A 25 mm pivot pin passes through a vehicle's 6 mm steel wall and must neither turn nor creep outward.

- Just inside the wall the pin has a cross slot, 6.4 mm wide, with its flat floor 8.5 mm from the pin's axis.
- Two M6 threads in the wall, 44 mm apart, lie 22.5 mm from the axis, on the side of the slot. At half the pins they are centred on the pin; at the others their middle is shifted 20 mm along the wall.
- At the shifted ones, another plate stands 22 mm from the axis on the side away from the shift.
- Outward thrust: up to 3 kN.
- Indoor use; removed when a pivot is serviced.
- 800 a year, one piece for all four pins of a vehicle.

The shifted screws decide the length. The slot's floor is about 18 mm long across the pin, so the plate must reach 29 mm from its own middle to cover it. At 68 mm long it reaches 34, and still stays 8 mm clear of the plate beside it.

It is 6 mm S235, laser-cut, with 0.4 mm of play in the slot. The near edge stands 0.2 mm off the slot's floor and stops the pin turning. Thrust presses the plate against the wall, so the two screws only hold it in place. The pin bears on about 47 mm², which makes 64 MPa at 3 kN.

The outline is symmetrical, 27.6 mm wide, so it can't be fitted the wrong way round. It is short enough to tumble, and zinc plated.

CAD program (CadQuery, mm):

```python
"""Keeper plate. The origin is midway between the screws, on the face against the wall.
The pin's axis lies 22.5 mm from it towards -y, and at the shifted screws 20 mm to one side as well."""

import cadquery as cq

CLEARANCE = {3: 3.4, 4: 4.5, 5: 5.5, 6: 6.6, 8: 9, 10: 11}  # screw holes, ISO 273
WEB = 6
PIN_FLAT = 8.5
KEEPER_PITCH = 44
KEEPER_UP = PIN_FLAT + 14

result = (
    cq.Workplane("XY")
    .box(
        KEEPER_PITCH + 24,
        2 * (KEEPER_UP - PIN_FLAT - 0.2),
        WEB,
        centered=(True, True, False),
    )
    .edges("|Z")
    .fillet(3)
    .faces(">Z")
    .workplane(origin=(0, 0, WEB))
    .rarray(KEEPER_PITCH, 1, 2, 1)
    .hole(CLEARANCE[6])
)
```
